Four of these posts carry a guard hoop above the deck of a wheeled greenhouse lifter, and 120 are needed a year. Measured from the machine's centreline and the top of the deck's cross beam, the beam is 35 mm wide and ends 380 mm out, while the hoop, a 25 mm square tube, has its inner face 395 mm out and its underside 175 mm up, on a 2 mm cap plate, 30 mm square, that closes the post. People lean on the hoop with up to 200 N in any direction, which one post may have to take alone at 187 mm above the beam, in a wet house with fertiliser about.

The beam ends 15 mm short of the hoop, so an upright post on it would miss. I lean the post out by 9 degrees. Over its 173 mm of height the top moves out 27 mm, and the cap then reaches 12 mm under the hoop.

Both ends are sawn at the same 9 degrees, so they lie level on the beam and under the cap, and the saw keeps one setting. The stock is S235 square tube, 30 × 1.5, which fits on the 35 mm beam with room for a weld each side. A 200 N push gives 37.5 N m at the foot: about 26 MPa if it comes square to a face, and 34 MPa across the corners, which is the worst. S235 yields at 235 MPa.

Welding shuts both ends, so a 5 mm hole near the foot, on the side facing the machine's middle, vents the tube. The post is powder coated with the frame.

CAD program (build123d, mm):

```python
"""Hoop post, drawn along its own axis: origin in the middle of the foot, z up the post, x away from the machine's middle. It is leaned out when placed."""

from math import cos, radians, sin
from build123d import *

TUBE = 35
TUBE_R = 3
DECK_Z = 1360
DECK_TOP = DECK_Z + TUBE
DRAIN_D = 5
POST = 30
POST_WALL = 1.5
POST_LEAN = 9
POST_DRAIN_Z = 15
CAP_T = 2
HOOP_Z = 1570
POST_H = HOOP_Z - CAP_T - DECK_TOP
POST_L = POST_H / cos(radians(POST_LEAN))
X = Vector(1, 0, 0)
UP = (Align.CENTER, Align.CENTER, Align.MIN)
CUT = Mode.SUBTRACT


def box_section(size, wall):
    with BuildSketch(mode=Mode.PRIVATE) as s:
        RectangleRounded(size, size, TUBE_R)
        RectangleRounded(size - 2 * wall, size - 2 * wall, TUBE_R - wall, mode=CUT)
    return s.sketch


def mitred(section, length, start, end):
    with BuildPart(mode=Mode.PRIVATE) as p:
        extrude(section, amount=2 * length, both=True)
        split(bisect_by=Plane((0, 0, 0), z_dir=(-sin(radians(start)), 0, cos(radians(start)))), keep=Keep.TOP)
        split(bisect_by=Plane((0, 0, length), z_dir=(-sin(radians(end)), 0, cos(radians(end)))), keep=Keep.BOTTOM)
    return p.part


with BuildPart() as p:
    add(mitred(box_section(POST, POST_WALL), POST_L, POST_LEAN, POST_LEAN))
    with Locations(Plane((0, 0, POST_DRAIN_Z), z_dir=-X)):
        Cylinder(DRAIN_D / 2, POST, align=UP, mode=CUT)

result = p.part
```
